- Holds a motor and the lower end of a pinion shaft under a robot's elbow housing. Datum: shaft axis at the joint face with the housing, z down.
- Housing: M5 threads at radius 38, at 115°, 180°, 240° and 310°; 5 mm pins at 80° and 275°. Liquid sealant in the joint.
- Shaft: taper bearing cup of 35 mm, in a bearing 11.75 mm deep from z = 15, with a 0.5 mm shim behind it. The shaft's end washer, 20 mm across, reaches z = 28.5. A 48 mm gear runs at z = 3.5 to 13.5.
- Motor from below: 35 mm away at 39°, face at z = 43, pilot 60 x 3, four M5 on 75 mm, O-ring round the pilot. Its 26 mm pinion runs at z = 3 to 14.
- Shaft torque 7.3 N m at peak. The shaft's upper end drives a hypoid ring gear, 30 to 1, which meshes 36 mm beside and 49 mm below its own axis. Its thrust on the shaft is some 5.3 kN, up or down.
- Two hose clamps each on the −x and −y sides, M5.
- The gears run in grease, refilled through M8 x 1. Splashes outside.
- 300 a year.

What matters here is the 35 mm between the two axes, since it sets the gear mesh. Both bores are therefore in one piece, located by two reamed pin holes.

The spur gears load the case little: 7.3 N m on a 23 mm pitch radius is 317 N at the teeth. The hypoid's thrust is far larger. Its ring gear takes 30 x 7.3 = 219 N m. The pinion's turning force, 0.6 kN at 49 mm, gives 30 of that, and the other 189 N m at 36 mm are 5.3 kN along the shaft. Downward, this presses the bearing cup on its shoulder with some 16 N/mm², and pulls on the four screws. Those at 115° and 310° get the most, 2.3 kN each, against some 6 kN of preload in an M5 of class 8.8. A356 is ample, and it keeps the elbow light. Sand casting gives the rounded outline, two lobes of 52 and 48 mm radius, with the hose pads on it. The block is cast solid, and every room is milled. Upright walls, 43 mm high, would tear the sand, so they have 1.5° of draft both ways from a parting plane through the middle of the hose pads, at z = 27; that takes 0.7 mm off the rim at the joint face, and 0.4 mm at the motor's. The seam runs across the pads' own faces. These are milled flat before they are tapped, and the pattern has their draft in the allowance.

From the joint face come the gear's room, 54 mm across and 15 deep, and below it the 35 mm bearing seat, deep enough for bearing and shim. A 24 mm recess under the seat, 1.8 deep, clears the shaft's end washer by 0.55 mm. From below come the motor's pilot, its O-ring step and a 29 mm bore for the pinion. That bore breaks into the gear's room, where the teeth meet, and ends 2.5 mm short of the joint face, so the pinion is roofed over.

The four screws go in from below with sunk heads. A grease port enters the gear's room from the side.

The part in build123d (millimetres):

```python
"""Axis 4 gear case, drawn in the elbow housing's frame: z up, joint face at z = 95, shaft axis at x = -36, y = 108."""

import math
from collections import namedtuple
from build123d import *

DRAFT = 1.5  # on walls that leave green sand
LEAD_IN, REAM_ROOM = 0.5, 0.5
EDGE_BREAK = 0.5  # on the rims of milled faces that a hand meets
X, Y, Z, O = Vector(1, 0, 0), Vector(0, 1, 0), Vector(0, 0, 1), Vector(0, 0, 0)
CUT = Mode.SUBTRACT
PITCH = {3: 0.5, 4: 0.7, 5: 0.8, 6: 1, 8: 1.25, 10: 1.5, 12: 1.75, 16: 2}
CLEAR = {3: 3.4, 4: 4.5, 5: 5.5, 6: 6.6, 8: 9, 10: 11, 12: 13.5, 16: 18}
Holes = namedtuple("Holes", "kind way at d depth pitch", defaults=[None])


def facing(at, way, across=None):
    """The plane through a point that looks along way."""
    way = Vector(way).normalized()
    across = Vector(across) if across is not None else Y if abs(way.X) > 0.9 else X
    return Plane(Vector(at), x_dir=across - way * across.dot(way), z_dir=way)


def on(at, way, across=None):
    return Location(facing(at, way, across))


def circle(at, way, pcd, count, start=0):
    """The points of a bolt circle."""
    return [facing(at, way).from_local_coords(polar(pcd / 2, start + 360 * k / count)) for k in range(count)]


def polar(r, angle, centre=(0, 0)):
    return centre[0] + r * math.cos(math.radians(angle)), centre[1] + r * math.sin(math.radians(angle))


def seated(frame, holes, lift=0, across=None):
    """A place over each of the holes, lift above its mouth."""
    return [frame * on(Vector(p) + holes.way * lift, holes.way, across) for p in holes.at]


def outline(corners):
    """A sketch through corners (u, v) or (u, v, radius)."""
    if sum(a[0] * b[1] - a[1] * b[0] for a, b in zip(corners, [*corners[1:], corners[0]])) < 0:
        corners = corners[::-1]
    with BuildSketch() as sketch:
        Polygon(*[c[:2] for c in corners], align=None)
        for u, v, radius in (c for c in corners if len(c) == 3):
            fillet(sketch.vertices().sort_by_distance((u, v, 0))[0], radius)
    return sketch.sketch


def lobes(a, ra, b, rb):
    """Two circles and the tangents between them."""
    heading, opening = math.degrees(math.atan2(b[1] - a[1], b[0] - a[0])), math.degrees(math.acos((ra - rb) / math.dist(a, b)))
    with BuildSketch() as sketch:
        with BuildLine():
            ThreePointArc(*[polar(rb, heading + t, b) for t in (-opening, 0, opening)])
            ThreePointArc(*[polar(ra, heading + t, a) for t in (opening, 180, -opening)])
            for t in (opening, -opening):
                Line(polar(ra, heading + t, a), polar(rb, heading + t, b))
        make_face()
    return sketch.sketch


def prism(sketch, way, start, end, mode=Mode.ADD, edge=(0, 0), bevel=(0, 0), draft=0):
    """Extrudes a sketch along X (drawn in y, z), Y (x, z) or Z (x, y); edge rounds its first and its last rim, and bevel chamfers them."""
    plane = facing(way * start, -Y if way == Y else way)
    with BuildPart() as lump:
        extrude(plane * sketch, amount=abs(end - start), dir=way * math.copysign(1, end - start), taper=draft)
        for level, radius, width in zip((start, end), edge, bevel):
            rim = [e for e in lump.edges() if all(abs((e @ t).dot(way) - level) < 1e-4 for t in (0, 0.5))]
            if radius:
                fillet(rim, radius)
            elif width:
                chamfer(rim, width)
    add(lump.part, mode=mode)


def turned(profile, at=O, way=Z, mode=Mode.ADD):
    """Revolves a profile of (radius, height) about a line."""
    plane = facing(at, way)
    revolve(Plane(plane.origin, x_dir=plane.x_dir, z_dir=-plane.y_dir) * outline(profile), Axis(plane.origin, way), mode=mode)


def core_drill(holes):
    return round(holes.d - (holes.pitch or PITCH[holes.d]), 2)


def machined(*sets):
    """Cuts sets of holes into the part that is being built."""
    for h in sets:
        r, floor = h.d / 2, -h.depth
        wall = [(r, 0), (r, floor)]
        if h.kind == "tap":
            wall += [(core_drill(h) / 2, floor), (core_drill(h) / 2, floor - 2 * (h.d - core_drill(h)))]
        elif h.kind == "ream":
            wall += [(r - 0.1, floor), (r - 0.1, floor - REAM_ROOM)]
        elif h.kind == "seat":
            wall = [(r + LEAD_IN, 0), (r, -LEAD_IN), (r, floor)]
        elif h.kind == "countersink":
            wall = [(r, 0), (r + floor, floor)]
        with BuildPart() as tool:
            turned([(0, 0), *wall, (0, wall[-1][1])])
        with Locations(*seated(Location(), h)):
            add(tool.part, mode=CUT)


def below(holes, drop, kind, d, depth, pitch=None):
    """Holes in line with others, whose mouths lie drop deeper."""
    return Holes(kind, holes.way, [Vector(p) - holes.way * drop for p in holes.at], d, depth, pitch)


Gear = namedtuple("Gear", "module teeth start end")
TAPER_D = 35
TAPER_T = 11.75
SHIM_T = 0.5  # as drawn; each shim is picked from a range in steps of 0.02
PORT_THREAD = (8, 10, 1)  # DIN 906 M8 x 1: diameter, depth, pitch


def grease_port(at, way, wall):
    """The thread of a flush plug, and its way through the wall."""
    return [Holes("tap", way, [at], *PORT_THREAD), Holes("drill through", way, [at], 7, wall)]


Motor = namedtuple("Motor", "frame length flange notch pilot pcd screw shaft shaft_l collar key rotor")
ROLL_MOTOR = Motor(68, 207, 8, 13, 60, 75, 5, 11, 30, 8, (20, 16), 34)
PILOT_H = 3
FLANGE_STEP = 1.15


def ring_step(at, way, m):
    """The room of the O-ring round a motor's pilot."""
    return Holes("sink", way, [at], m.pilot + 4, FLANGE_STEP)


HYPOID_4_X = -36
HYPOID_4_Y = 108
GEAR_BOX_Z0, GEAR_BOX_Z1 = 52, 95
WHEEL_4_Z = 80
WHEEL_4, PINION_4 = Gear(1, 46, 1.5, 11.5), Gear(1, 24, 29, 40)
MOTOR_4_ANGLE = 39
HYPOID_4_AT = (HYPOID_4_X, HYPOID_4_Y)
MOTOR_4_AT = polar(WHEEL_4.module * (WHEEL_4.teeth + PINION_4.teeth) / 2, MOTOR_4_ANGLE, HYPOID_4_AT)
GEAR_BOX_SCREWS = [polar(38, angle, HYPOID_4_AT) for angle in (115, 180, 240, 310)]
GEAR_BOX_DOWELS = [polar(38, angle, HYPOID_4_AT) for angle in (80, 275)]
ELBOW_DOWELS = Holes("ream", -Z, [(*p, GEAR_BOX_Z1) for p in GEAR_BOX_DOWELS], 5, 7)
GEAR_BOX_R, GEAR_BOX_MOTOR_R = 52, 48
GEAR_BOX_SINKS = Holes("sink", -Z, [(*p, GEAR_BOX_Z0) for p in GEAR_BOX_SCREWS], 10, 8)
WHEEL_4_ROOM = Holes("seat", Z, [(*HYPOID_4_AT, GEAR_BOX_Z1)], 54, GEAR_BOX_Z1 - WHEEL_4_Z)
LOWER_CUP_SEAT = below(WHEEL_4_ROOM, WHEEL_4_ROOM.depth, "seat", TAPER_D, TAPER_T + SHIM_T)
HOSE_PAD_Z, HOSE_PAD_X, HOSE_PAD_Y = GEAR_BOX_Z0 + 16, HYPOID_4_X - GEAR_BOX_R - 7, HYPOID_4_Y - GEAR_BOX_R - 4
HOSE_PAD_THREADS = [Holes("tap", -X, [(HOSE_PAD_X, HYPOID_4_Y + v, HOSE_PAD_Z) for v in (-22, 24)], 5, 8), Holes("tap", -Y, [(HYPOID_4_X + u, HOSE_PAD_Y, HOSE_PAD_Z) for u in (-35, 12)], 5, 8)]
GEAR_BOX_PORT = grease_port(Vector(*polar(GEAR_BOX_R, 148, HYPOID_4_AT), GEAR_BOX_Z1 - 9), Vector(*polar(1, 148)), 27)
CASE_4_DOWELS, MOTOR_4_SEAT = Holes("ream", Z, ELBOW_DOWELS.at, 5.02, 7), Holes("sink", -Z, [(*MOTOR_4_AT, GEAR_BOX_Z0)], ROLL_MOTOR.pilot, PILOT_H + 0.3)
GEAR_BOX_HOLES = [
    WHEEL_4_ROOM, LOWER_CUP_SEAT, below(LOWER_CUP_SEAT, LOWER_CUP_SEAT.depth, "sink", 24, 1.8), *HOSE_PAD_THREADS,
    CASE_4_DOWELS, MOTOR_4_SEAT, ring_step((*MOTOR_4_AT, GEAR_BOX_Z0), -Z, ROLL_MOTOR),
    Holes("sink", -Z, [(*MOTOR_4_AT, GEAR_BOX_Z0 + PILOT_H + 0.3)], 29, PINION_4.end + 0.2 - PILOT_H),
    Holes("tap", -Z, circle((*MOTOR_4_AT, GEAR_BOX_Z0), Z, ROLL_MOTOR.pcd, 4, 45), 5, 9.5),
    GEAR_BOX_SINKS, below(GEAR_BOX_SINKS, 8, "drill through", CLEAR[5], GEAR_BOX_Z1 - GEAR_BOX_Z0 - 8)]


def gear_box_outline(z):
    """Drafted both ways from the parting plane, which runs through the middle of the hose pads."""
    inset = abs(z - HOSE_PAD_Z) * math.tan(math.radians(DRAFT))
    return lobes(HYPOID_4_AT, GEAR_BOX_R - inset, MOTOR_4_AT, GEAR_BOX_MOTOR_R - inset)


def gear_box_casting(broken=0):
    with BuildPart() as box:
        loft([Pos(0, 0, z) * gear_box_outline(z).face() for z in (GEAR_BOX_Z0, HOSE_PAD_Z, GEAR_BOX_Z1)], ruled=True)
        if broken:
            rims = box.edges().group_by(Axis.Z)
            chamfer(rims[0] + rims[-1], broken)
        side, rear = [h.at for h in HOSE_PAD_THREADS]
        prism(lobes(side[0][1:], 11, side[1][1:], 11), X, HOSE_PAD_X, HYPOID_4_X, bevel=(broken, 0))  # pads for hose clamps, milled flat across the seam
        prism(lobes(rear[0][::2], 11, rear[1][::2], 11), Y, HOSE_PAD_Y, HYPOID_4_Y, bevel=(broken, 0))
    return box.part


with BuildPart() as box:
    add(gear_box_casting(EDGE_BREAK))
    machined(*GEAR_BOX_HOLES, *GEAR_BOX_PORT)

result = box.part
```
